- Seals the rear cover of a robot's elbow housing, which is opened for service.
- Datum: the forearm axis on the housing's flat rear face.
- The face is 112 wide, from 56 below the axis to 66 above, with 12 mm corner radii.
- The housing's rim is at least 6 mm wide, with round bosses of 7.5 mm radius at the screws. The cover's rim is 4 mm wide, flush outside, with solid bosses of 9.5 mm radius at the screws.
- Four M5 screws: 30 either side, at 48 below and 56 above.
- It holds air at 3 kPa inside and keeps water and solvent out.
- It may not contain silicone, which spoils paint.
- Cables are pulled through the opening, so nothing may hang into it.
- 300 a year, plus spares.

Solvent and the ban on silicone lead to fluoroelastomer. Ketones and esters, which many thinners contain, swell it. Only its edge is open to splashes, and a gasket that has swollen there is renewed when the cover is opened. Both faces are flat, so the gasket is cut from sheet with a simple knife die.

I take 1 mm sheet and squeeze it to 0.8 mm. That 20% takes up small errors in two machined faces.

The outside follows the housing's edge. The band is 6 mm wide: it covers the cover's 4 mm rim with some to spare, and reaches no further in than the housing's rim at its narrowest, so nothing hangs into the opening.

The screws' centres lie further in than the band reaches. Round each 5.5 mm hole I leave an ear with 3 mm of rubber, which rests on the boss. The ears seal the screw holes, and they hold the gasket on its screws while the cover goes on.

CAD program (CadQuery, mm):

```python
"""Tail gasket, drawn flat: y points up from the forearm axis, z away from the housing's rear face."""

import cadquery as cq

GASKET = 1
CLEAR = {3: 3.4, 4: 4.5, 5: 5.5, 6: 6.6, 8: 9, 10: 11}
BOX_X = 56
BOX_LOW = -56
BOX_HIGH = 74
BOX_EDGE = 12
BOX_WALL = 6
BOX_DROP = 8
TAIL_HOLES = [(x, y) for y in (BOX_LOW + 8, BOX_HIGH - BOX_DROP - 10) for x in (-30, 30)]


def tail_outline(inset=0):
    high = BOX_HIGH - BOX_DROP
    return (
        cq.Workplane("XY", origin=(0, (high + BOX_LOW) / 2, 0))
        .rect(2 * (BOX_X - inset), high - BOX_LOW - 2 * inset)
        .extrude(GASKET)
        .edges("|Z")
        .fillet(BOX_EDGE - inset)
    )


shape = tail_outline()
opening = tail_outline(BOX_WALL)
points = TAIL_HOLES
screw = 5

pads = cq.Workplane("XY").pushPoints(points).circle(CLEAR[screw] / 2 + 3).extrude(GASKET)
holes = cq.Workplane("XY").pushPoints(points).circle(CLEAR[screw] / 2).extrude(GASKET)

result = shape.cut(opening.cut(pads)).cut(holes)
```
